Two kiosks are joined by a busbar duct. In the second kiosk it meets this wall panel, which also forms a door's hinge post.

Measured from the corner post's edge and up from the floor:
- Space: 310 mm wide to the doorway, 1700 mm high, joined at post, floor and header. The doorway edge must be 60 mm deep: a 2 mm partition is welded to its back, 300 mm across.
- Door hinges: axis at 275 mm, heights 219 and 1449 mm.
- Middle of the duct's bars: 180 mm across, 1489 mm up. Four bare 400 V bars together 360 mm high, and four M6 bolts on 60 x 200 mm.
- The duct may arrive 10 mm off in any direction across the wall.
- Outside, a 140 x 445 mm end plate, its middle 10 mm nearer the post and 7.5 mm higher. Inside, a 124 x 400 mm plate. The bolts draw them together.
- Earth lead, 70 mm2: goes through the wall to a stud on the end plate, 27 mm from the bars' middle toward the doorway. The inner plate is cut away round it.
- Share of the duct's weight: 0.3 kN.
- 60 a year.

Round bolt holes would fix the duct's position before anyone knows where the foundations put it. So bars and bolts share one opening, and the two plates clamp the panel's rim between them.

The bolts need 60 + 6 + 2 x 10 = 86 mm of width, and the bars 360 + 20 = 380 mm of height, plus 8 mm of air to the steel above and below. I cut 88 x 396 mm with 5 mm corners. With the duct 10 mm off, the inner plate still holds 8 mm of rim beside every bolt, and the outer plate covers the opening by at least 6 mm.

The earth lead's stud can then stand as little as 44 - 27 - 10 = 7 mm from the rim. Its lug is over 20 mm wide and would land on the sheet, so I have asked the end plate's designer for an M8 stud with a round copper spacer under the lug, 13 mm across and 5 mm thick. The stud goes through the plate and is welded from behind, so that no weld bead keeps the spacer off the plate. This lifts the lug over the 3 mm and clears the rim by 7 - 6.5 = 0.5 mm; a nut's corners would not.

The panel is 3 mm mild steel, laser-cut and folded. The doorway edge turns in 60 mm and ends in a lip, which makes a stiff post for the hinges and takes the partition's weld; 86 mm of face remains between opening and doorway. The other edge has a 25 mm rim at the corner post. Only 13 mm of sheet is left above the opening, so the weld to the header has to support it. The end plate reaches 19 mm past the panel's top, so this weld must be ground flush outside wherever the plate may lie.

The part in FreeCAD (millimetres):

```python
"""Left bridge skin.

The origin is the middle of the outer face, and y runs inward. The corner post's edge is at x = 155, the doorway at x = -155 and the floor at z = -850.
"""

import math
import FreeCAD as App
import Part
from FreeCAD import Vector

PLATE = 3
FLANGE_T = 8
BASE_H = 100
POST_H, POST_D = 1700, 60
SKIN_RIM = 25
FLOOR = FLANGE_T + BASE_H + PLATE
BAY_Y, BAY_W = 1060, 1380  # transformer doorway
BAY_FRONT = BAY_Y - BAY_W / 2
LV_WALL = 360
BRIDGE_BARS = (1450, 1550, 1650, 1750)  # L1, L2, L3, PEN
BARS_Z = sum(BRIDGE_BARS) / len(BRIDGE_BARS)
FLOAT_WINDOW = (88, 396)
BAR_T = 6
BUS_Z = 117
BUS_PLANE = LV_WALL - BUS_Z - BAR_T / 2
SIDES = (-1, 1)


def strip(line, thick):
    """The section of a folded strip about its middle line; the inside radius is one thickness."""
    points = [Vector(x, y, 0) for x, y in line]
    ways = [(b - a).normalize() for a, b in zip(points, points[1:])]
    radius = thick * 1.5  # of the middle line
    edges, ends = [], []
    for side in SIDES:
        out = [Vector(-w.y, w.x, 0) * (side * thick / 2) for w in ways]
        last = points[0] + out[0]
        ends.append((last, points[-1] + out[-1]))
        for k, corner in enumerate(points[1:-1]):
            half = ways[k].getAngle(ways[k + 1]) / 2
            back = radius * math.tan(half)
            start, end = corner - ways[k] * back + out[k], corner + ways[k + 1] * back + out[k + 1]
            inward = (ways[k + 1] - ways[k]).normalize()
            centre = corner + inward * (radius / math.cos(half))
            middle = centre - inward * (start - centre).Length
            if (start - last).Length > 1e-6:
                edges.append(Part.LineSegment(last, start).toShape())
            edges.append(Part.Arc(start, middle, end).toShape())
            last = end
        edges.append(Part.LineSegment(last, ends[-1][1]).toShape())
    edges += [Part.LineSegment(a, b).toShape() for a, b in zip(*ends)]
    return Part.Face(Part.Wire(Part.sortEdges(edges)[0]))


def window(width, height, x, z, radius=2, reach=25):
    box = Part.makeBox(width, 2 * reach, height, Vector(x - width / 2, -reach, z - height / 2))
    corners = [e for e in box.Edges if abs(e.BoundBox.YLength - 2 * reach) < 0.01]
    return box.makeFillet(radius, corners)


def jamb_skin(span, hand=1):
    """A wall panel whose edge on that hand is folded into a door's jamb."""
    edge, mid = hand * (span[1] - span[0] - PLATE) / 2, PLATE / 2
    section = strip([(-edge, SKIN_RIM), (-edge, mid), (edge, mid), (edge, POST_D - mid), (edge - hand * SKIN_RIM, POST_D - mid)], PLATE)
    return section.translated(Vector(0, 0, -POST_H / 2)).extrude(Vector(0, 0, POST_H))


FRONT_SKIN = (POST_D, BAY_FRONT)  # from and to, along the kiosk
BRIDGE_ON_SKIN = (BUS_PLANE - sum(FRONT_SKIN) / 2, BARS_Z - FLOOR - POST_H / 2)

x, z = BRIDGE_ON_SKIN
result = jamb_skin(FRONT_SKIN, -1).cut(window(*FLOAT_WINDOW, -x, z, 5))
Part.show(result)
```
